Background: a measuring glove has a slim tubular sensor on the wrist side of each of ten finger joints. This part holds one sensor on the glove.

- The sensor is a stainless tube, 2.0 mm across and 36.6 mm long, with a coil inside that runs at some 200 kHz. Metal close round it would spoil the reading.
- Its mouth, a plastic bush that stands 0.4 mm out of the tube, is level with the part's fingertip end. Its axis runs lengthwise, 2.5 mm above the part's base.
- At least 6 mm of tube must stick out at the wrist end, where its lead begins.
- The base rests on a thin self-adhesive pad, cut to the part's outline, on a tape 14 to 15 mm wide.
- The top may stand up to 7 mm above the base.
- A wire pulls on the sensor with less than 0.1 N, but the part is peeled off the glove by hand.
- The sensor must come out for replacement.
- Make 500 a year.

Metal is ruled out by the coil, so the block is dark grey ABS: light, easy to bond, and no shorted turn. At 500 a year it is milled from solid, and no mould is needed.

It measures 28 × 11 × 5 mm. That leaves 9 mm of the tube free behind it and is narrower than the tape. The 5 mm height puts the bore in the middle, with 1.5 mm of plastic above and below.

The bore is reamed to 2.05 mm, a close slide on the tube, with a 0.3 mm lead-in at the wrist end, where the tube enters. Two M1.6 threads, 11 mm apart, run in from one flank at the bore's height. Set screws in them hold the tube and let it go again. Each has almost 4.5 mm of plastic to thread into.

Adhesive alone is weak against peeling, so four 1.2 mm holes near the corners take thread through to the pad. Their top edges are countersunk to spare the thread.

The model, in FreeCAD:

```python
"""Sensor block. y points to the fingertip, z away from the glove."""

import FreeCAD as App
import Part
from FreeCAD import Vector

BLOCK_WIDE, BLOCK_LONG, BLOCK_HIGH = 11, 28, 5
BORE_HIGH = BLOCK_HIGH / 2
EDGE, LEAD_IN = 0.2, 0.3
SEW_D = 1.2
BLOCK_HOLES = [(x, y) for x in (-3.5, 3.5) for y in (-11, 11)]
BLOCK_SCREWS = (-5.5, 5.5)
SEAT_D = 2.05  # reamed; 0.05 of play on the tube
SET_D = 1.6

block = Part.makeBox(BLOCK_WIDE, BLOCK_LONG, BLOCK_HIGH, Vector(-BLOCK_WIDE / 2, -BLOCK_LONG / 2, 0))
top_edges = [e for e in block.Edges if e.CenterOfMass.z > BLOCK_HIGH - 0.01]
block = block.makeChamfer(EDGE, top_edges)

for x, y in BLOCK_HOLES:
    block = block.cut(Part.makeCylinder(SEW_D / 2, BLOCK_HIGH + 2, Vector(x, y, -1)))
    block = block.cut(Part.makeCone(SEW_D / 2, SEW_D / 2 + EDGE, EDGE, Vector(x, y, BLOCK_HIGH - EDGE)))

along_y = Vector(0, 1, 0)
block = block.cut(
    Part.makeCylinder(SEAT_D / 2, BLOCK_LONG + 2, Vector(0, -BLOCK_LONG / 2 - 1, BORE_HIGH), along_y)
)
block = block.cut(
    Part.makeCone(SEAT_D / 2 + LEAD_IN, SEAT_D / 2, LEAD_IN, Vector(0, -BLOCK_LONG / 2, BORE_HIGH), along_y)
)

for y in BLOCK_SCREWS:
    block = block.cut(
        Part.makeCylinder(SET_D / 2, BLOCK_WIDE / 2 + 1, Vector(0, y, BORE_HIGH), Vector(1, 0, 0))
    )

result = block.removeSplitter()
Part.show(result)
```
